This part carries a scoop's rod along a sloping track, driven by a lead screw. Datum: screw axis; x across, y rearward, z up the track, mm.

- Guide rod: Ø8 stainless, at x 24, y 0.
- Scoop rod: Ø8, at x −46, y 14; held rigidly, reaching down.
- Between them is the track's wall, x −23 to −20, with a slot 13.6 wide centred on y 14.
- Nut: barrel Ø10.2 × 11.5, flange Ø22 × 3.5, two holes 16 apart along y.
- Stops 287.1 apart; stroke 250.
- Ribs on the wall limit the part to y −13.6 to 22.6.
- A magnet, Ø6 × 6, at x −15, y 14, signals the upper end.
- Thrust 130 N. A jammed scoop adds 9 N m of tilt, a worse jam 19.
- Damp, no grease. 30,000 yearly.

The tilt sets the guide's length. The stops leave 37 mm, and I use 36.9 for the guide boss: 9 N m then presses its ends on the rod with about 250 N, and a worse jam with twice that. Acetal slides dry on stainless. The bore is 8.1 mm right through, because a tapered one would bear at one end only.

A link 13 mm wide passes the slot with 0.3 mm each side and holds the scoop rod over 25.5 mm. A 3 mm cross hole takes a pin, so the rod can neither turn nor slip.

Between rod and guide the load twists the part. A solid block would sink and warp, so it is an open box with 2.5 mm walls and a zigzag of 2.2 mm ribs, which resists twist far better than parallel ones. The nut's flange lies under the box's floor, so that lifting pushes it against the floor instead of pulling its two screws. Two fingers under the floor snap over the magnet.

The part in FreeCAD (millimetres):

```python
"""Carriage. Runs on the guide rod, takes the lead nut, and reaches through the track's slot to the scoop rod.

The screw axis stands at x 156, y 0 here: take 156 off each x to get the brief's.
"""

import math
import FreeCAD as App
import Part
from FreeCAD import Vector

SKIN = 2.5
INSIDE_R, ROOT_R = 1.2, 0.6  # inside corners between walls, and the roots of ribs and bosses
BARB = 0.24
ROD_X = 110
ROD_OFFSET = 14
SCREW_X = 156
GUIDE_X = 180
CARRIAGE_END, CARRIAGE_PLATE, LINK_W, NUT_PITCH, CROSS_PIN_Z = 17, -8.5, 13, 16, 4
CARRIAGE_RIBS = [(114, 9), (124, 19), (134, 9), (144, 19), (143.4, 6.6), (159, 19), (165, 7), (165, -11), (165, 2), (177, 1)]  # a zigzag against twist
TRACK_HEAD = 20
MAGNET_X = 141
GUIDE_BORE = 8.1
ROD_BORE = 8.05
CROSS_HOLE = 3
MAGNET_D, MAGNET_L = 6, 6


def slope(degrees):
    return math.tan(math.radians(degrees))


def pin(x, y, z0, z1, d, draft=0):
    """A round pin of diameter d at z0 that narrows toward z1."""
    base, way, length = Vector(x, y, z0), Vector(0, 0, z1 - z0), abs(z1 - z0)
    if draft:
        return Part.makeCone(d / 2, d / 2 - length * slope(draft), length, base, way)
    return Part.makeCylinder(d / 2, length, base, way)


def pilot(x, y, z0, z1, screw=3.5):
    """The cored hole for a thread-forming screw, from its mouth at z0."""
    return pin(x, y, z0, z1, 0.8 * screw + abs(z1 - z0) * slope(0.5) / 2, 0.5)


def bar(a, b, width, z0, z1, draft=0):
    """A round-ended bar from a to b in plan, which narrows toward z1."""
    wires = []
    for z, w in ((z0, width), (z1, width - 2 * abs(z1 - z0) * slope(draft))):
        p, q = Vector(a[0], a[1], z), Vector(b[0], b[1], z)
        along = (q - p).normalize() * (w / 2)
        side = Vector(-along.y, along.x, 0)
        wires.append(Part.Wire([
            Part.LineSegment(p - side, q - side).toShape(),
            Part.Arc(q - side, q + along, q + side).toShape(),
            Part.LineSegment(q + side, p + side).toShape(),
            Part.Arc(p + side, p - along, p - side).toShape(),
        ]))
    return Part.makeLoft(wires, True, True)


def turned(profile):
    """A body of revolution about z through (radius, height) points."""
    points = [Vector(0, r, z) for r, z in profile]
    face = Part.Face(Part.makePolygon(points + points[:1]))
    return face.revolve(Vector(0, 0, 0), Vector(0, 0, 1), 360)


def prism(outline, z0, z1, draft=0):
    """A counterclockwise outline in plan, drawn from z0 to z1; it narrows toward the end."""
    s = abs(z1 - z0) * slope(draft)
    start = [Vector(x, y, z0) for x, y in outline]
    end = []
    for before, p, after in zip(start[-1:] + start[:-1], start, start[1:] + start[:1]):
        a, b = (p - before).normalize(), (after - p).normalize()
        k = s / (1 + a.dot(b))
        end.append(p + Vector(-(a.y + b.y) * k, (a.x + b.x) * k, z1 - z0))
    loops = [start, end]
    for i in range(len(start)):
        loops.append([start[i - 1], start[i], end[i], end[i - 1]])
    faces = [Part.Face(Part.makePolygon(loop + loop[:1])) for loop in loops]
    return Part.makeSolid(Part.Shell(faces))


def is_sharp(shape, edge):
    """Whether the two faces at an edge meet at an angle."""
    middle = edge.valueAt((edge.FirstParameter + edge.LastParameter) / 2)
    normals = [f.normalAt(*f.Surface.parameter(middle)) for f in shape.ancestorsOfType(edge, Part.Face)]
    return len(normals) > 1 and normals[0].getAngle(normals[1]) > 0.01


def rooted(rib, at, r=ROOT_R):
    """An upright boss with a fillet round its root, where it leaves the face at that level."""
    middle = rib.BoundBox.Center
    plate = Part.makeBox(40, 40, 10, Vector(middle.x - 20, middle.y - 20, at - 10))
    both = plate.fuse(rib)
    root = [e for e in both.Edges if isinstance(e.Curve, Part.Circle) and abs(e.CenterOfMass.z - at) < 1e-3]
    return both.makeFillet(r, root).cut(plate)


def carriage_body(t, z0, z1, draft):
    """A link through the track's slot, and a wide box round the nut to the guide rod."""
    half, left, low = LINK_W / 2 - t, SCREW_X - 14 + t, t - 12.5
    box = [(left, low), (SCREW_X + 9, low), (GUIDE_X, 1 - half), (GUIDE_X, half - 1), (SCREW_X + 10 - t / 2, ROD_OFFSET + half), (left, ROD_OFFSET + half)]
    link = bar((ROD_X, ROD_OFFSET), (SCREW_X - 6, ROD_OFFSET), 2 * half, z0, z1, draft)
    return prism(box, z0, z1, draft).fuse([link, pin(GUIDE_X, 0, z0, z1, 2 * half, draft)]).removeSplitter()


def carriage_moulding():
    floor = CARRIAGE_PLATE + SKIN
    body = carriage_body(0, CARRIAGE_PLATE, CARRIAGE_END, 0.5)
    # the inside corners: link to box, and box to guide boss on both sides
    upright = [e for e in body.Edges if e.BoundBox.ZLength > 20]
    inside = []
    for e in upright:
        c = e.CenterOfMass
        if GUIDE_X - 10 < c.x < GUIDE_X + 5 or (abs(c.x - (SCREW_X - 14)) < 1 and 0 < c.y < ROD_OFFSET):
            inside.append(e)
    body = body.makeFillet(INSIDE_R, inside)

    room = carriage_body(SKIN, floor, CARRIAGE_END + 1, -0.5)
    # the way back up to (165, 2) lies within the rib before it
    diagonals = [bar(a, b, 2.2, floor, CARRIAGE_END + 2, 0.5) for a, b in zip(CARRIAGE_RIBS, CARRIAGE_RIBS[1:]) if b != (165, 2)]
    # the rod boss has its seam on the far side from the cells
    rod_boss = pin(ROD_X, ROD_OFFSET, floor, CARRIAGE_END + 2, LINK_W - 0.2, 0.5).rotated(Vector(ROD_X, ROD_OFFSET, 0), Vector(0, 0, 1), 180)
    guide_boss = pin(GUIDE_X, 0, floor, CARRIAGE_END + 2, LINK_W - 0.2, 0.5)
    cells = room.cut(diagonals + [rod_boss, guide_boss]).removeSplitter()
    for cell in cells.Solids:
        edges = [e for e in cell.Edges if e.CenterOfMass.z < CARRIAGE_END and is_sharp(cell, e)]
        body = body.cut(cell.makeFillet(INSIDE_R if cell.CenterOfMass.x > SCREW_X - 4 else ROOT_R, edges))

    bosses = [pin(GUIDE_X, 0, CARRIAGE_PLATE, -CARRIAGE_END, 12.4, 1), pin(GUIDE_X, 0, CARRIAGE_END, TRACK_HEAD - 0.1, 12, 1)]
    bosses += [rooted(pin(SCREW_X, i * NUT_PITCH / 2, floor - 1, floor + 6, 6.2, 1), floor) for i in (-1, 1)]
    body = body.fuse(bosses).removeSplitter()
    body = body.cut([pin(x, y, -CARRIAGE_END - 1, TRACK_HEAD, d) for x, y, d in ((ROD_X, ROD_OFFSET, ROD_BORE), (SCREW_X, 0, 10.3), (GUIDE_X, 0, GUIDE_BORE))])
    body = body.cut([pilot(SCREW_X, i * NUT_PITCH / 2, CARRIAGE_PLATE, floor + 6, 2.9) for i in (-1, 1)])

    # two fingers under the plate snap over the magnet
    r, top = MAGNET_D / 2 + 0.02, CARRIAGE_PLATE - MAGNET_L
    fingers = turned([(r, floor - 1), (r + 1.4, floor - 1), (r + 1.2, top - 1.6), (r + 0.2, top - 1.6), (r - BARB, top - 0.4), (r - BARB, top - 0.05), (r, top)])
    fingers = fingers.common(prism([(-6, -1.8), (6, -1.8), (6, 1.8), (-6, 1.8)], floor, top - 2, 1))
    return body.fuse(fingers.translated(Vector(MAGNET_X, ROD_OFFSET, 0))).removeSplitter()


cross_hole = Part.makeCylinder(CROSS_HOLE / 2, 21, Vector(ROD_X - 8, ROD_OFFSET, CROSS_PIN_Z), Vector(1, 0, 0))
carriage = carriage_moulding().cut(cross_hole)

result = carriage.removeSplitter()
Part.show(result)
```
